A bench pipetting instrument has a hand-moved tray on two ground steel rods, 5 mm in diameter. Design the piece that both rods slide in; two stand on the stage.

Datum: stage top, midway between the rods; x along them, y rearward, z up.

- Rod axes: y = ±40, z = 5.5. Their spacing may be a few tenths out.
- Stage: a 4 mm dowel at x = 0, y = -25, standing 5 mm proud; an M4 thread at x = 0, y = 59 for a thumb screw with a 16 mm head.
- Tray: covers y = ±48, underside at z = 9.5. When tips are pressed on, it must settle on this piece with 480 N, sparing the rods.
- The tray's end lug stops against the outer end, 12 mm from the dowel's axis.
- Room: y = -48 to 70.

It runs without grease and comes off by hand for washing; 70% ethanol is used. We need 600 a year.

The piece is a dry bearing, an end stop and a support in one. Acetal slides on ground steel without grease and tolerates ethanol, and a plain block is quickly milled.

The block is 24 mm long, so its end face lies 12 mm from the dowel. At 9.4 mm high it leaves 0.1 mm under the tray, or half that once the rods rest on the floor of their bores. The seating load closes that gap and spreads over 24 x 94 mm: 480 N gives only 0.2 MPa.

The front rod runs in a 5.1 mm bore and guides the tray. The rear one has a slot of the same height but 1 mm wider, so an error in rod spacing can't jam it.

A 4.05 mm hole drops over the dowel. The body reaches back to y = 66, which puts the thumb screw's 4.5 mm hole behind the tray, where fingers can turn it.

The part in FreeCAD (millimetres):

```python
"""Rod bearing."""

import FreeCAD as App
import Part
from FreeCAD import Vector

CLEARANCE = {2.5: 2.7, 3: 3.4, 4: 4.5, 5: 5.5, 6: 6.6}
FOOT_H = 18
BASE_T = 12
BASE_TOP = FOOT_H + BASE_T
PLINTH_H = 36
STAGE_T = 10
STAGE_Z = BASE_TOP + PLINTH_H
STAGE_TOP = STAGE_Z + STAGE_T
ROD_Y = 40
ROD_Z = 81.5
ROD_BORE = 5.1
BEARING_L, BEARING_Y, BEARING_H, ROD_FLOAT = 24, (-46, 66), 9.4, 1  # the front rod guides, the rear one floats in a slot
BEARING_PIN_Y = -25
BEARING_PIN_HOLE = 4.05
THUMB_Y = 59


def drilled(shape, point, d, depth):
    """Drilled upwards from the underside."""
    return shape.cut(Part.makeCylinder(d / 2, depth, point))


def reamed(shape, point, d, depth):
    """Blind seats, drilled 1 deeper."""
    shape = drilled(shape, point, d, depth)
    return drilled(shape, point, round(d - 0.2, 1), depth + 1)


def slot(x, y, z, float_y, d, length):
    """A slot along y, extruded along x."""
    r = d / 2
    y0, y1 = y - float_y / 2, y + float_y / 2
    a, b = Vector(x, y0, z - r), Vector(x, y1, z - r)
    c, e = Vector(x, y1, z + r), Vector(x, y0, z + r)
    wire = Part.Wire([
        Part.LineSegment(a, b).toShape(),
        Part.Arc(b, Vector(x, y1 + r, z), c).toShape(),
        Part.LineSegment(c, e).toShape(),
        Part.Arc(e, Vector(x, y0 - r, z), a).toShape(),
    ])
    return Part.Face(wire).extrude(Vector(length, 0, 0))


bearing = Part.makeBox(BEARING_L, BEARING_Y[1] - BEARING_Y[0], BEARING_H,
                       Vector(-BEARING_L / 2, BEARING_Y[0], 0))
rod_z = ROD_Z - STAGE_TOP
bearing = bearing.cut(Part.makeCylinder(ROD_BORE / 2, BEARING_L,
                                        Vector(-BEARING_L / 2, -ROD_Y, rod_z), Vector(1, 0, 0)))
bearing = bearing.cut(slot(-BEARING_L / 2, ROD_Y, rod_z, ROD_FLOAT, ROD_BORE, BEARING_L))
bearing = reamed(bearing, Vector(0, BEARING_PIN_Y, 0), BEARING_PIN_HOLE, 6)
bearing = drilled(bearing, Vector(0, THUMB_Y, 0), CLEARANCE[4], BEARING_H)

result = bearing
Part.show(result)
```
